A load plate sits well above the slewing ring that turns it. This part joins the two, and the height between their faces is 80.5 mm.

- Below: the ring has a raised pilot of 275.94 mm, 3 mm high, and six M8 threads 16 mm deep on a 300 mm circle, at 30 degrees and every 60 after.
- Above: the plate is held by six M8 screws on the same circle at 15, 45, 135, 165, 255 and 285 degrees. Two 8 mm dowels at 0 and 180 degrees stand 6 mm into the plate and stay in this part.
- It passes through a 330 mm hole in a fixed cover while it turns and rises.
- The middle stays open for a camera.
- It carries 300 kg, 880 N m of tilt and 230 N m of torque.
- Mass counts. Yearly quantity: 500.

An open middle and a bolt circle at each end ask for a plain thick ring. It is turned from 6061-T6 tube, 324 mm outside and 276 mm inside, and weighs about 4.8 kg; steel would be 14 kg. The outside keeps 3 mm from the cover's hole, and the bore centres directly on the ring's pilot.

The wall is 24 mm. With the bolts on 300 mm, a 14 mm counterbore leaves 5 mm of metal on either side. The section is 22,600 mm², so 300 kg presses on it with only 0.13 MPa. The screws set the wall, not the load.

The six lower screws go in from above. Their heads are sunk 22.5 mm, which leaves 58 mm under the head; a stock M8x70 then holds 12 mm deep in the ring. The plate's threads are 19 mm deep and lie between those counterbores. The dowel holes are 10 mm deep, so a 16 mm dowel stands out by the 6 mm required.

The model, in FreeCAD:

```python
"""Turn adapter."""

import math
import FreeCAD as App
import Part
from FreeCAD import Vector


def polar(radius, angle, centre=(0, 0)):
    return (centre[0] + radius * math.cos(math.radians(angle)), centre[1] + radius * math.sin(math.radians(angle)))


def bolt_circle(diameter, count, start=0, centre=(0, 0)):
    return [polar(diameter / 2, start + 360 * k / count, centre) for k in range(count)]


PITCH = {3: 0.5, 4: 0.7, 5: 0.8, 6: 1.0, 8: 1.25, 12: 1.75}  # ISO coarse threads
CLEAR = {3: 3.4, 4: 4.5, 5: 5.5, 6: 6.6, 8: 9.0, 12: 13.5}
LEAD_IN = 0.5
HEIGHT = 330
PLATE_T = 12
PAD_T = 3
PLATE_Z = HEIGHT - PAD_T - PLATE_T
PLATE_PCD = 300
PLATE_SCREWS = [polar(PLATE_PCD / 2, a + b) for a in (30, 150, 270) for b in (-15, 15)]
PLATE_DOWELS = bolt_circle(PLATE_PCD, 2)
CARRIAGE_Z = 190
CARRIAGE_T = 15
CARRIAGE_TOP = CARRIAGE_Z + CARRIAGE_T
SLEW_SEAT = 0.5
SLEW_Z = CARRIAGE_TOP - SLEW_SEAT
SLEW_H = 26
SLEW_STEP = 4
ADAPTER_Z, ADAPTER_D, ADAPTER_BORE, ADAPTER_SINK = SLEW_Z + SLEW_STEP + SLEW_H, 324, 276, 22.5
ADAPTER_H = PLATE_Z - ADAPTER_Z
ADAPTER_SCREWS = bolt_circle(PLATE_PCD, 6, 30)


def chamfered(profile):
    """A lathe profile (r, z), with each corner (r, z, size) replaced by its chamfer."""
    out = []
    for before, corner, after in zip([profile[-1], *profile], profile, [*profile[1:], profile[0]]):
        if len(corner) == 2:
            out.append(corner)
            continue
        for other in (before, after):
            step = corner[2] / math.dist(corner[:2], other[:2])
            out.append((corner[0] + (other[0] - corner[0]) * step, corner[1] + (other[1] - corner[1]) * step))
    return out


def half_section(profile):
    points = [Vector(r, 0, z) for r, z in chamfered(profile)]
    return Part.Face(Part.makePolygon(points + points[:1]))


def ring_profile(bore, outside, height, edge=LEAD_IN):
    return [(bore / 2, 0, edge), (outside / 2, 0, edge), (outside / 2, height, edge), (bore / 2, height, edge)]


def holes(shape, top, spots, diameter, depth, edge=0):
    """Holes down from top; edge chamfers or countersinks their mouths."""
    shape = shape.cut([Part.makeCylinder(diameter / 2, depth, Vector(x, y, top - depth)) for x, y in spots])
    if edge:
        shape = shape.cut([Part.makeCone(diameter / 2, diameter / 2 + edge, edge, Vector(x, y, top - edge))
                           for x, y in spots])
    return shape


def blind(shape, top, spots, diameter, depth):
    """Holes that end in a drill's point."""
    shape = holes(shape, top, spots, diameter, depth)
    point = 0.3 * diameter
    return shape.cut([Part.makeCone(0, diameter / 2, point, Vector(x, y, top - depth - point)) for x, y in spots])


def tap_drill(size):
    return round(size - PITCH[size] + 0.01, 1)


def drilled_depth(size, depth):
    return depth + 3 * PITCH[size]


def tapped(shape, top, spots, size, depth):
    """Blind threads, drilled three pitches deeper."""
    shape = blind(shape, top, spots, tap_drill(size), drilled_depth(size, depth))
    return holes(shape, top, spots, size, depth)


def counterbored(shape, top, spots, size, depth, head, sink):
    shape = holes(shape, top, spots, CLEAR[size], depth)
    return holes(shape, top, spots, head, sink)


DOWEL_D = 8
DOWEL_L = 16
DOWEL_SINK = 6
ADAPTER = ring_profile(ADAPTER_BORE, ADAPTER_D, ADAPTER_H, 1)
ADAPTER_THREAD, ADAPTER_HEAD = 19, 14

top = ADAPTER_H
part = half_section(ADAPTER).revolve(Vector(0, 0, 0), Vector(0, 0, 1), 360)
part = counterbored(part, top, ADAPTER_SCREWS, 8, ADAPTER_H, ADAPTER_HEAD, ADAPTER_SINK)
part = tapped(part, top, PLATE_SCREWS, 8, ADAPTER_THREAD)
part = holes(part, top, PLATE_DOWELS, DOWEL_D, DOWEL_L - DOWEL_SINK, LEAD_IN)

result = part.removeSplitter()
Part.show(result)
```
